Customers mount their tools on a face along the front of a moving carriage. Datum: the face's top edge, and x = 0 at the carriage's middle.

- The carriage has a flat lip from x −225 to 225, reaching 16 mm below the top edge. Its four M5 threads are at x ±110 and ±210, 10 mm down. The screws have 10 mm washers.
- The face must be at least 480 mm long and come off with only two screws removed.
- Tool patterns differ; customers drill their own. Payload 5 kg.
- Beyond the lip's left end, a sensor flag needs two M5 screws 20 mm apart, adjustable by ±4 mm along x.
- A hand may push rearward with 150 N at x −292.
- The machine bed lies 56 mm below the top edge.
- Dry hall, light oil mist.
- 50 a year.

A flat strip is enough, and cheap to replace when a customer changes tools. It is laser-cut from 3 mm S355 and zinc-plated.

It measures 535 x 45 mm. The right end is flush with the lip, and the left end overhangs by 85 mm for the flag. It hangs 11 mm clear of the bed.

The outer two screws have plain 5.8 mm holes. The inner two have keyholes whose 11 mm ends pass over the 10 mm washers. With the outer screws out and the inner ones slackened, the strip shifts 17 mm and lifts off.

The hand's push sets the thickness. Over the lip's end it makes 150 N x 67 mm = 10 N m, which is 149 MPa in a 45 x 3 mm section. At 2 mm it would be 335 MPa, close to yield.

Two 14 x 6 mm slots take the flag's screws, and there is an 8 mm hole further out.

CAD program (FreeCAD, mm):

```python
"""Front strip. Drawn flat, with its top edge on the x axis. The keyholes hang it on the two middle screws."""

import FreeCAD as App
import Part
from FreeCAD import Vector

STRIP_T = 3
DECK_L = 450
STRIP_LEFT, STRIP_H, STRIP_R = -310, 45, 5
STRIP_SCREW_DROP = 10  # below the top edge
STRIP_PLAIN_XS, STRIP_KEYHOLE_XS = (-210, 210), (-110, 110)
STRIP_HOLE_D, KEYHOLE_D, KEYHOLE_L = 5.8, 11, 17
FLAG_SLOTS, FLAG_SLOT_L, FLAG_SLOT_W = [(-260, -34), (-240, -34)], 14, 6
FLAG_HOLE, FLAG_HOLE_D = (-292, -36), 8


def hole(x, y, d):
    return Part.makeCylinder(d / 2, STRIP_T, Vector(x, y, 0))


def slot(x1, x2, y, w):
    """A slot along x, with its end centres at x1 and x2."""
    r = w / 2
    edges = [
        Part.LineSegment(Vector(x1, y - r, 0), Vector(x2, y - r, 0)).toShape(),
        Part.Arc(Vector(x2, y - r, 0), Vector(x2 + r, y, 0), Vector(x2, y + r, 0)).toShape(),
        Part.LineSegment(Vector(x2, y + r, 0), Vector(x1, y + r, 0)).toShape(),
        Part.Arc(Vector(x1, y + r, 0), Vector(x1 - r, y, 0), Vector(x1, y - r, 0)).toShape(),
    ]
    return Part.Face(Part.Wire(edges)).extrude(Vector(0, 0, STRIP_T))


strip = Part.makeBox(DECK_L / 2 - STRIP_LEFT, STRIP_H, STRIP_T, Vector(STRIP_LEFT, -STRIP_H, 0))
strip = strip.makeFillet(STRIP_R, [e for e in strip.Edges if e.BoundBox.ZLength > STRIP_T / 2])

cutouts = [hole(x, -STRIP_SCREW_DROP, STRIP_HOLE_D) for x in STRIP_PLAIN_XS]
for x in STRIP_KEYHOLE_XS:
    cutouts.append(hole(x - KEYHOLE_L, -STRIP_SCREW_DROP, KEYHOLE_D))
    cutouts.append(slot(x - KEYHOLE_L, x, -STRIP_SCREW_DROP, STRIP_HOLE_D))
for x, y in FLAG_SLOTS:
    half = (FLAG_SLOT_L - FLAG_SLOT_W) / 2
    cutouts.append(slot(x - half, x + half, y, FLAG_SLOT_W))
cutouts.append(hole(*FLAG_HOLE, FLAG_HOLE_D))

for cutout in cutouts:
    strip = strip.cut(cutout)

result = strip.removeSplitter()
Part.show(result)
```
